Design one half of a clamp that fixes a rotor arm's spar inside the frame of a crop-spraying multirotor. An equal half closes the clamp from the other side.

- Spar: aluminium tube, 150 mm outside diameter, 4 mm wall. Its axis is the datum.
- Frame plates: flat, 90 mm above and 90 mm below the axis. Each half bears against one of them.
- Bolts: two M10, square to the plates, 90 mm either side of the axis. They pass through both plates and both halves and are tightened to 12 kN each.
- The bolts must grip the tube, whatever its tolerance, before the halves meet.
- In flight an arm lifts 2,160 N at a load factor of 2. This clamp and a second one further out on the spar hold the arm. At worst they are 200 mm apart, and the lift acts 1,470 mm beyond the second.
- Keep it light; the aircraft is short of payload.

We need 96 halves a year.

Two flat-sided blocks with a round saddle fill the space between tube and plate, and plate stock gives that shape with little machining. I cut the outline by laser from 20 mm 6061, mill the saddle to 150 mm and drill the bolt holes.

Each half stops 1 mm short of the axis. The 2 mm gap between them means that the bolts close on the tube and not on each other.

Over the tube the metal is 90 − 75 = 15 mm thick. Acting as a strap, that section sees 12,000 / (15 × 20) = 40 MPa. The bolt pulls 7.5 mm outside its centre, which adds about 120 MPa in bending if the saddle bears evenly. The 20 mm thickness also leaves 4.5 mm on each side of an 11 mm bolt hole.

In flight the arm pries at its clamps. If the two hold it alone, this one takes 2,160 × 1,470 / 200 = 15.9 kN. The bolts press the tube into the saddles with 24 kN, so it stays seated. Shared evenly by the two halves, the load raises the pull at each ear from 12 to 16 kN and the stress over the tube from 160 to about 213 MPa. 6061-T6 yields at 240 MPa, so the margin is small and the crown can't be thinned to save weight.

The ears reach 105 mm from the axis, which leaves 9.5 mm of metal both inside and outside the bolt. The upper corners do little work, so a 22 mm hole in each takes out 41 g per half.

The part in CadQuery (millimetres):

```python
"""Clamp half."""

import cadquery as cq

SPAR_D = 150
FRAME_H = 180
CLAMP_W, CLAMP_T, CLAMP_BOLT, CLAMP_GAP = 210, 20, 90, 2  # each bolt gets 25 N m, or 12 kN: 150 MPa in the spar's wall
CLEARANCE = {3: 3.4, 4: 4.5, 5: 5.5, 6: 6.6, 8: 9, 10: 11}  # ISO 273 medium
SIDES = (1, -1)

low, high = CLAMP_GAP / 2, FRAME_H / 2

half = (
    cq.Workplane("XY", origin=(0, low, 0))
    .box(CLAMP_W, high - low, CLAMP_T, centered=(True, False, False))
    .edges("|Z")
    .fillet(3)
    .copyWorkplane(cq.Workplane("XY"))
    .circle(SPAR_D / 2)
    .cutBlind(CLAMP_T)
    .copyWorkplane(cq.Workplane("XY"))
    .pushPoints([(side * 66, 68) for side in SIDES])
    .circle(22 / 2)
    .cutBlind(CLAMP_T)
    .copyWorkplane(cq.Workplane("XZ", origin=(0, 0, CLAMP_T / 2)))
    .pushPoints([(side * CLAMP_BOLT, 0) for side in SIDES])
    .circle(CLEARANCE[10] / 2)
    .cutThruAll()
)

result = half
```
